- Holds one end of a thin steel cover, 114 mm wide and 0.5 mm thick, against a pull of 500 N.
- The cover's end lies in a rebate 114 mm wide and 13.5 mm deep, measured from its open edge to its shoulder.
- Six M3 threads in the rebate's floor, 6.5 mm from the open edge, at 10, 30 and 50 mm either side of the middle.
- A payload may pass 10 mm above the cover, so bar and button heads (1.65 mm high) must stay below that.
- Indoor air; undone by hospital fitters each time the cover comes off.
- Quantity: 800 a year.

The cover must be held by friction, not by the edges of its holes. Counting one face at 0.15, the bar has to press with 500 / 0.15 = 3.3 kN, or 560 N at each screw, which is easy for M3.

The bar must spread that force over the 20 mm between screws. At 3 mm thick and 13 mm wide it bends there by about 0.002 mm, so the cover is gripped along its whole width. Bar and heads stand 4.65 mm above the cover, less than half the room.

The 13 mm width leaves 0.5 mm to the rebate's shoulder. The holes are 3.4 mm. It is a flat piece with six holes, so it is laser-cut from 304 sheet and tumbled to take the burr off. Stainless needs no coating that repeated undoing would scratch.

The model, in build123d:

```python
"""Clamp bar."""

from build123d import *

CLEAR = {2.5: 2.7, 3: 3.4, 4: 4.3, 5: 5.5}
PROFILE_R = 0.5
COVER_W = 114
CLAMP_W = 13
CLAMP_T = 3
COVER_SCREW_PITCH = 20
CLAMP_YS = [(k - 2.5) * COVER_SCREW_PITCH for k in range(6)]

with BuildPart() as bar:
    with BuildSketch():
        RectangleRounded(CLAMP_W, COVER_W, PROFILE_R)
        with Locations(*[(0, y) for y in CLAMP_YS]):
            Circle(CLEAR[3] / 2, mode=Mode.SUBTRACT)
    extrude(amount=CLAMP_T)

result = bar.part
```
